Where the coils of a small motor turn round the ends of its steel core, something must keep the wire off the steel and in its place. Heights are from the core's end face.

- Core: twelve teeth 4 mm wide, bore 30 mm, slots between radius 15.9 and 23 mm, openings 2.4 mm.
- Slot liners, 0.2 mm thick, stand 1 mm out of the core and should locate the part.
- Wire: 0.94 mm, seven turns side by side on each tooth at 0.96 mm pitch from radius 16.6, then three more on top. Heads rise up to 6.3 mm. It is laid under tension by a needle from the bore.
- At one end, a ring board (30 to 51 mm) rests on the part with its underside at 7 mm.
- The housing's bore is 52 mm at the board's end and 51 mm at the other; a 29 mm rotor turns inside.
- Hot winding, with varnish baked on. Must not feed a flame.
- 40,000 a year, the same part at both ends.

The part carries wire tension in a hot winding, so I mould it in PA6 with 30% glass, in the V0 grade.

A 1 mm plate repeats the core's slots. The liners' ends stand in them and clock the part. The plate is 50 mm across, at least 0.5 mm clear of the housing all round, and its bore of 30.3 mm stays behind the tooth tips.

On each tooth sits a half-round saddle, 3.2 mm high over the core. The wire bends round it with no sharp corner, at the radius the coil needs to pass from one side of the tooth to the other.

A small post at the bore end, from radius 15.2 to 16.1 mm, stops the first turn. A ring wall from 23.4 mm keeps the last one from slipping off outward. The posts are 6 mm high. The wall is 7 mm, so the board rests on it and clears the highest coil heads by 0.7 mm. The back is flat, which lets the mould part there, and the walls taper slightly to leave it.

The part in FreeCAD (millimetres):

```python
"""End insulator. Covers one end of the stack: a saddle on each tooth, between walls that keep the turns in place."""

import FreeCAD as App
import Part
from FreeCAD import Vector
from math import cos, pi, radians, sin, tan

FRONT_BORE = 51
SLOTS = 12
STATOR_BORE = 30
TOOTH_W, SLOT_TOP, SLOT_BOTTOM, SLOT_R = 4, 15.9, 23, 0.4
NEEDLE_W, NEEDLE_PLAY = 1.8, 0.3  # the winder's needle passes the opening, and the lane between two finished coils
SLOT_OPENING = NEEDLE_W + 2 * NEEDLE_PLAY
HALF_SLOT = 180 / SLOTS
LINER_T = 0.2
END_PLATE_T, END_WALL_H, END_WALL_T, END_WALL_R = 1, 7, 1.2, 23.4

ORIGIN, Z = Vector(0, 0, 0), Vector(0, 0, 1)


def rounded_polygon(corners):
    """corners: (x, y, radius)"""
    points = [Vector(x, y, 0) for x, y, r in corners]
    arcs, ends = [], []
    for i, (x, y, r) in enumerate(corners):
        p = points[i]
        if not r:
            arcs.append(None)
            ends.append((p, p))
            continue
        a = (points[i - 1] - p).normalize()
        b = (points[(i + 1) % len(points)] - p).normalize()
        half = a.getAngle(b) / 2
        start, end = p + a * (r / tan(half)), p + b * (r / tan(half))
        middle = p + (a + b).normalize() * (r / sin(half) - r)
        arcs.append(Part.Arc(start, middle, end).toShape())
        ends.append((start, end))
    edges = []
    for i, arc in enumerate(arcs):
        if arc:
            edges.append(arc)
        edges.append(Part.LineSegment(ends[i][1], ends[(i + 1) % len(ends)][0]).toShape())
    return Part.Face(Part.Wire(edges))


def section(*corners):
    """Half a section, as (radius, z), to revolve about z."""
    points = [Vector(r, 0, z) for r, z in corners]
    return Part.Face(Part.makePolygon(points + points[:1]))


def slot_half_width(s):
    """Half a slot's width between two parallel-sided teeth, s from the axis."""
    return s * tan(radians(HALF_SLOT)) - TOOTH_W / 2 / cos(radians(HALF_SLOT))


def slot_corners():
    """One slot, lying along x, from inside the bore: (x, y, corner radius)."""
    half = [(STATOR_BORE / 2 - 1, SLOT_OPENING / 2, 0), (SLOT_TOP, SLOT_OPENING / 2, 0.25),
            (SLOT_TOP, slot_half_width(SLOT_TOP), SLOT_R), (SLOT_BOTTOM, slot_half_width(SLOT_BOTTOM), SLOT_R)]
    return [(x, -y, r) for x, y, r in half] + half[::-1]


def slotted_ring(outside, bore, thickness):
    slot = rounded_polygon(slot_corners()).extrude(Z * thickness)
    ring = Part.makeCylinder(outside / 2, thickness).cut(Part.makeCylinder(bore / 2, thickness))
    return ring.cut([slot.rotated(ORIGIN, Z, HALF_SLOT + i * 360 / SLOTS) for i in range(SLOTS)])


inner, lean = STATOR_BORE / 2 + 0.15, 0.06
plate = slotted_ring(FRONT_BORE - 1, 2 * inner, END_PLATE_T)
wall = section((END_WALL_R, END_PLATE_T), (END_WALL_R + END_WALL_T, END_PLATE_T),
               (END_WALL_R + END_WALL_T - lean, END_WALL_H), (END_WALL_R + lean, END_WALL_H)).revolve(ORIGIN, Z, 360)

# the saddle: the upper half of an ellipse, along the tooth
centre = Vector(inner + 0.5, 0, END_PLATE_T)
side = Vector(0, TOOTH_W / 2 - 0.1, 0)
ellipse = Part.Ellipse(centre + Z * (TOOTH_W / 2 + LINER_T), centre + side, centre)
saddle = Part.Face(Part.Wire([
    Part.ArcOfEllipse(ellipse, 1.5 * pi, 2 * pi).toShape(),
    Part.ArcOfEllipse(ellipse, 0, pi / 2).toShape(),
    Part.LineSegment(centre + side, centre - side).toShape(),
])).extrude(Vector(END_WALL_R - inner - 0.2, 0, 0))

# the inner wall on the tooth's tip, drawn along y and then stood up
tip_h = END_WALL_H - END_PLATE_T - 1
draft = tip_h * tan(radians(0.6))
x1, x2, half_w = inner + 0.02, inner + 0.02 + 0.95, TOOTH_W / 2 - 0.1
tip = Part.makeWedge(x1, 0, -half_w, -half_w + draft, x1 + draft,
                     x2, tip_h, half_w, half_w - draft, x2 - draft)
tip.rotate(ORIGIN, Vector(1, 0, 0), 90)
tip.translate(Z * END_PLATE_T)

tooth = saddle.fuse(tip)
teeth = [tooth.rotated(ORIGIN, Z, i * 360 / SLOTS) for i in range(SLOTS)]

result = plate.multiFuse([wall] + teeth).removeSplitter()
Part.show(result)
```
